Design the plate that closes the top of a lantern's six-sided glazed roof and carries its ornament. We build 2,000 lanterns a year, and they stand in the rain.

Zero is the plane in which the six roof frames end. Seen from above, the frames form a hexagonal band, about 117 mm across flats inside and 128 mm outside. The plate lies on them and is soldered to them all round. On the axis an M8 rod passes through, locked by a 13 mm nut above and one below; the lower nut is soldered all round to rod and plate. Round it a hollow ornamental foot, 90 mm across, is joined to the plate along its rim.

A hand on the ornament's tip pushes sideways with 60 N, 118 mm above the plate. Water must run off outside the frames.

The plate is a flat hexagon of brass sheet, laser-cut, 1.52 mm thick.

The push makes 60 x 118 = 7,100 N mm. The ornament's rim hands it to the plate at 45 mm radius as a line load of at most 7,100 / (π x 45²) = 1.1 N/mm. From there to the inside of the frames is 13.7 mm at the flats and 22.8 mm at the corners, so toward a corner the plate bends with about 25 N mm per millimetre of width, or 65 MPa. It stays stiff under the hand.

The corners lie at 75.5 mm radius before rounding, which makes the plate 131 mm across flats. It covers the frames and stands about 1.5 mm over them, so water drips outside. The corners are rounded by 2 mm. The only hole is 8.5 mm for the rod. The two nuts cover it, and the solder round the lower one keeps the rain out.

CAD program (CadQuery, mm):

```python
"""Roof plate."""

import cadquery as cq

SIDES = 6
PLATE = 1.52
ROD_HOLE = 8.5
PLATE_CORNER = 2
ROOF_R = 75.5
corner_r = ROOF_R
thickness = PLATE
centre = ROD_HOLE

plate = (
    cq.Workplane("XY")
    .polygon(SIDES, 2 * corner_r)
    .extrude(thickness)
    .edges("|Z")
    .fillet(PLATE_CORNER)
    .faces(">Z")
    .workplane(origin=(0, 0, 0))
    .hole(centre)
)

result = plate
```
